- Ties the left shoulder pad of a worn lifting aid to its back frame, above and below, and braces the frame's shoulder arm.
- Datum: the middle of the hip axis, wearer bent 30°. Positions are ahead / left / up, in mm.
- Upper adjuster on the pad: 348 / 86 / 370.
- Two slots in the shoulder arm, 52 mm apart, about 27 mm wide: middle at 282 / 86 / 420.
- Eye on the frame's foot, 38 mm long and 4.4 mm wide: 74 / 212 / 88.
- Lower adjuster on the pad: 256 / 160 / 75.
- Both adjusters are ladder locks for 25 mm webbing.
- Up to 72 N at the shoulder arm.
- The wearer resets both ends by hand for his back's length.
- Sweat, rain, abrasion. 300 a year.

Three stretches are needed: pad to arm, arm to frame foot, and foot round the ribs to the pad. One continuous length of 25 × 1.5 mm polyester webbing does all three. It turns in the slots and the eye, so there is no sewn joint in the load path, and an adjuster at each end sets it.

Following the path gives about 0.95 m; the stops described below make it 1.11 m. It is hot-cut from the roll, which seals the ends against fraying.

The strap goes up through one slot of the arm and down through the other, then twists on its way to the eye, where it crosses the bar 30° off square. The lower end has a 140 mm tail, which hangs free to be pulled and holds the spare length for longer backs. The upper tail is only 26 mm, so most of the adjustment is done below, within the wearer's reach.

Nothing would keep plain ends in their adjusters: the upper one would slip out once about 37 mm is let out, and the shoulder pad would then come loose. So each end has 80 mm more webbing beyond its tail, folded in half twice and stitched into a 20 mm stop after threading; at 6 mm thick, it can't pass the adjuster's 4.5 mm slot. The upper tail turns forward, off the pad: straight on, it would have only 12 mm for its stop before the shoulder arm.

CAD program (CadQuery, mm):

```python
"""Left diagonal and rib strap, drawn as the right one and mirrored.

The origin lies 961 mm below the middle of the hip axis; x points to the rear, y to the wearer's right and z up.
The horn is the shoulder arm, and the socket is the frame's foot.
"""

import math
import cadquery as cq

CLOTH = 1
WEBBING = 1.5
NARROW = 25
FOLD = 2.3  # tightest fold of webbing, at mid thickness
PLY = WEBBING + 0.1  # from one ply of a doubled strap to the next
BELT_HALF = 186
HUB_H = 10
HUB_SHOULDER = 1.6
BUSH_FLANGE = 1
END_FLOAT = 0.2  # sideways play in the hip pivot
TONGUE = 8  # thickness of the hip lever where the socket sits on it
STRUT_FOOT = (-42, 1067)
STRUT_LEAN = 29
LAP_Y = -1
EYE_Y = 5
EYE_T = 4
EYE_Z = (-54, -8)
EYE_SLOT_X, EYE_SLOT = -19.3, (38, 4.4)
EYE_WRAP = 30  # the strap crosses the eye's bar so far off square
BACK_AT, BACK_SLOPE = (-75, 1275), 38
HORN_X = 86
HORN = [  # y, x from HORN_X, z, width, thickness, cant
    (36.5, 0, -8.5, 48, 23, 4), (84, 1.5, -10.5, 40, 16.5, 7), (132, 1.5, -18.5, 36.5, 13.5, 5), (180, 0.5, -30.5, 37, 12.5, 2),
    (228, 0, -44, 38, 12, 0), (254, 0, -51.5, 38, 12, 0), (280, -2, -59.5, 33.5, 10.5, 0), (302, -7, -67.5, 17, 6, 0),
]
HORN_SLOTS_AT = 4
HORN_DROOP = 16
HORN_SLOT_PITCH = 52
SHOULDER = [(-285, 1322, 0), (-321, 1352, 24), (-400, 1272, 70), (-400, 1150, 140), (-352, 1040, 60), (-272, 1040, 0)]  # x, z, radius
RIB_Y, RIB_YAW = 160, 19
UPPER_LOCK_AT, LOWER_LOCK_AT = 34, 16
LOCK_LIFT, LOCK_TILT = 2.8, 8
RIB_TAIL, HANGER_TAIL = 140, 26  # up to their stops
END_STOP = 20  # 80 mm of webbing at each end, folded in half twice and stitched after threading
DIAGONAL_RUN = [(-230, 104, 1286, 30), (-206, 113, 1229, 30), (-105, 199, 1102, 30)]  # x, y, z, radius of the folds where the strap twists
RIB_RUN = [(-133, 197, 1043, 6), (-173, 190, 1049, 6)]
HORN_LEAD, DIAGONAL_LEAD, RIB_LEAD, LOCK_LEAD = 31, 31, 26, 41  # straight runs out of slots and locks
LOCK_T = 4.8
LOCK_BARS = (0, 14, 22)


def sin(angle):
    return math.sin(math.radians(angle))


def cos(angle):
    return math.cos(math.radians(angle))


def tan(angle):
    return math.tan(math.radians(angle))


def within(plane, origin=(0, 0, 0), x=(1, 0, 0), z=(0, 0, 1)):
    """A frame that is given in the coordinates of another."""
    x, z = (plane.toWorldCoords(v) - plane.origin for v in (x, z))
    return cq.Plane(plane.toWorldCoords(origin), x, z)


PLATE_Y = BELT_HALF - CLOTH
JOURNAL_FROM = HUB_H + HUB_SHOULDER
CRANK_Y = PLATE_Y + JOURNAL_FROM + END_FLOAT / 2 + BUSH_FLANGE
SOCKET_FRAME = cq.Plane((STRUT_FOOT[0], CRANK_Y + TONGUE - LAP_Y, STRUT_FOOT[1]), (cos(STRUT_LEAN), 0, -sin(STRUT_LEAN)), (sin(STRUT_LEAN), 0, cos(STRUT_LEAN)))
BACK_FRAME = cq.Plane((BACK_AT[0], 0, BACK_AT[1]), (0, 1, 0), (sin(BACK_SLOPE), 0, cos(BACK_SLOPE)))
SLOT_FRAME = within(BACK_FRAME, (HORN_X, HORN[HORN_SLOTS_AT][0], HORN[HORN_SLOTS_AT][2]), (0, -cos(HORN_DROOP), sin(HORN_DROOP)), (0, sin(HORN_DROOP), cos(HORN_DROOP)))
HORN_HALF = HORN[HORN_SLOTS_AT][4] * cos(HORN_DROOP) / 2


def skin(rails):
    """Ruled faces between neighbours in a ring of edges."""
    return [cq.Face.makeRuledSurface(a, b) for a, b in zip(rails, rails[1:] + rails[:1])]


def flat(points):
    return cq.Face.makeFromWires(cq.Wire.makePolygon(points, close=True))


def draped(runs, t=WEBBING):
    """The solid of a piece of cloth."""
    def corners(cut):
        a, b, normal = cut  # a straight line across the cloth at mid thickness
        half = normal * (t / 2)
        return [a + half, b + half, b - half, a - half]

    faces = [flat(corners(cut)) for cut in (runs[0][0], runs[-1][-1])]
    for cuts in runs:  # a flat has two cuts, a roll has more
        lines = [list(line) for line in zip(*map(corners, cuts))]
        if len(cuts) > 2:
            faces += skin([cq.Edge.makeSpline(line, parameters=list(range(len(line)))) for line in lines])
        else:
            ring = skin([cq.Edge.makeLine(*line) for line in lines])
            for k in (0, 2):
                ring[k] = flat(lines[k] + lines[k + 1][::-1])
            faces += ring
    return cq.Solid.makeSolid(cq.Shell.makeShell(faces))


def lying(plane, points):
    """Folds (x, z, radius) of a strap whose width lies along the frame's y."""
    at = [plane.toWorldCoords((x, 0, z)) for x, z, _ in points]
    normals = [(b - a).cross(plane.yDir).normalized() for a, b in zip(at, at[1:])] + [None]
    return [(p, point[2], n) for p, point, n in zip(at, points, normals)]


def hanging(points):
    """Folds (x, y, z, radius) of a strap in the air, which twists as they make it."""
    return [(cq.Vector(x, y, z), radius, None) for x, y, z, radius in points]


def strap(nodes, width):
    """Webbing that runs through the nodes.

    A node is a fold of the strap: its place, its radius and the normal of the stretch after it, where it lies on something.
    """
    places = [at for at, _, _ in nodes]
    ways = [(b - a).normalized() for a, b in zip(places, places[1:])]
    normal, runs = nodes[0][2], []

    def square_end(point, way):
        half = normal.cross(way) * (width / 2)
        return point - half, point + half, normal

    last = square_end(places[0], ways[0])
    for (at, radius, rest), before, after in zip(nodes[1:], ways, ways[1:]):
        bisector = (after - before).normalized()
        turned = bisector * (2 * normal.dot(bisector)) - normal
        if rest is not None:
            turned = rest * math.copysign(1, rest.dot(turned))
        axis, angle = normal.cross(turned).normalized(), math.degrees(normal.getAngle(turned))
        sense = math.copysign(1, axis.cross(normal).dot(before))
        inward, onward = axis.cross(normal) * sense, axis.cross(turned) * sense
        setback = radius * tan(angle / 2)
        spans = [[(edge - (way * reach).dot(across)) / axis.dot(across) for edge in (-width / 2, width / 2)]
                 for way, reach, across in ((inward, -setback, normal.cross(before)), (onward, setback, turned.cross(after)))]
        centre, cuts = at - inward * setback - normal * (sense * radius), []
        for k in range(7):
            up = normal * cos(angle * k / 6) + axis.cross(normal) * sin(angle * k / 6)
            a, b = (centre + up * (sense * radius) + axis * (p + (q - p) * k / 6) for p, q in zip(*spans))
            cuts.append((a, b, up))
        if (cuts[0][0] - last[0]).Length > 1e-4:
            runs.append([last, cuts[0]])
        runs.append(cuts)
        last, normal = cuts[-1], turned
    return [*runs, [last, square_end(places[-1], ways[-1])]]


def reeved(inner, outer, under, over):
    """A strap that comes from +x, goes up through an adjuster's inner slot and down its outer one, where it jams."""
    low, high = under - WEBBING / 2, over + WEBBING / 2
    return [(inner, low - PLY, FOLD), (inner, high, FOLD), (outer, high, FOLD), (outer, low, FOLD)]


def through_lock():
    step = (LOCK_BARS[2] - LOCK_BARS[1]) / 2
    return reeved(LOCK_BARS[1] - step, LOCK_BARS[1] + step, -LOCK_T / 2, LOCK_T / 2)


def lock_frame(start, toward, distance, y):
    """A ladder lock on the shoulder pad: x toward its adjustable strap, z off the pad."""
    way = (cq.Vector(SHOULDER[toward][:2]) - cq.Vector(SHOULDER[start][:2])).normalized()
    sense = toward - start
    frame = cq.Plane((SHOULDER[toward][0], y, SHOULDER[toward][1]), (way.x, 0, way.y), (sense * way.y, 0, -sense * way.x))
    return within(frame, (distance, 0, WEBBING + LOCK_LIFT))


UPPER_TAB = lock_frame(2, 1, -UPPER_LOCK_AT, HORN_X)
UPPER_LOCK = within(UPPER_TAB, x=(cos(LOCK_TILT), 0, sin(LOCK_TILT)), z=(-sin(LOCK_TILT), 0, cos(LOCK_TILT)))
LOWER_LOCK = within(lock_frame(4, 5, LOWER_LOCK_AT, RIB_Y), x=(cos(RIB_YAW), -sin(RIB_YAW), 0))


def harness_nodes():
    """From the shoulder pad up through the horn, down to the socket's eye and round the ribs to the pad's other end."""
    lock = through_lock()
    main, tail, out = lock[0][1], lock[-1][1], LOCK_BARS[2] + 7
    hanger = [(out + 1, tail + HANGER_TAIL, 0), (out + 1, tail, 4), *lock[::-1], (out + 4, main, 8)]  # its tail turns off the pad, clear of the horn
    x, top = HORN_SLOT_PITCH / 2, HORN_HALF + WEBBING / 2 + 0.2
    horn = [(-x, -top - 4, 6), (-x, top, FOLD), (x, top, FOLD), (x, top - HORN_LEAD, 10)]
    r = EYE_T / 2 + WEBBING / 2 + 0.3
    apex, eye = EYE_SLOT_X - EYE_SLOT[1] / 2 + r, []
    for way, lead, radius in ((-1, DIAGONAL_LEAD, 15), (-1, 0, r), (1, 0, r), (1, RIB_LEAD, 6)):
        point = (apex - lead * cos(EYE_WRAP), EYE_Y + way * r, sum(EYE_Z) / 2 - way * (r * tan(EYE_WRAP) + lead * sin(EYE_WRAP)))
        eye.append((SOCKET_FRAME.toWorldCoords(point), radius, SOCKET_FRAME.yDir if len(eye) % 2 == 0 else None))
    ribs = [(lock[0][0] + LOCK_LEAD, main, 6), *lock, (out + 1, tail, 4), (out + 1, RIB_TAIL, 0)]
    return lying(UPPER_LOCK, hanger) + lying(SLOT_FRAME, horn) + hanging(DIAGONAL_RUN) + eye + hanging(RIB_RUN) + lying(LOWER_LOCK, ribs)


def make_right_harness_strap():
    """The four plies of each stop are drawn as one block."""
    nodes = harness_nodes()
    at = [node[0] for node in nodes]
    ends = [cq.Plane(at[0], nodes[0][2], at[0] - at[1]), cq.Plane(at[-1], nodes[-2][2], at[-1] - at[-2])]
    piece = cq.Workplane(obj=draped(strap(nodes, NARROW)))
    for end in ends:
        piece = piece.union(cq.Workplane(end).box(4 * WEBBING, NARROW, END_STOP, centered=(True, True, False)))
    return piece


result = make_right_harness_strap().mirror("XZ")
```
